A small hovering craft reads its height from air pressure, and gusts from its own propellers disturb the reading. This piece covers the sensor: it must let slow pressure changes through and damp quick ones. It sits on a sticky ring 4.8 x 4.4 mm outside, with 0.8 mm corner radii and a 2.8 x 2.4 mm window, whose top is 1.0 mm above the circuit board. The only load is its own weight in knocks of twenty g. 40,000 are needed each year.

Air has to seep through the cover but not blow through it, so it is open-cell foam with no hole. A solid lid would need a vent, and a gust would enter there.

The outline repeats the ring's, 4.8 x 4.4 mm with 0.8 mm corners, so the whole sticky face is covered and collects no dust. The thickness is 2.0 mm, enough to handle and to slow a gust; how well it damps the reading has to be tested in flight. Plain blanks cut from a strip need no further work.

CAD program (CadQuery, mm):

```python
"""Barometer foam. z = 0 is its underside, on the sticky ring's top, 1.0 mm above the circuit board."""

import cadquery as cq

FOAM = (4.8, 4.4)
FOAM_CORNER = 0.8
FOAM_T = 2.0

result = (
    cq.Workplane("XY")
    .rect(*FOAM)
    .extrude(FOAM_T)
    .edges("|Z")
    .fillet(FOAM_CORNER)
)
```
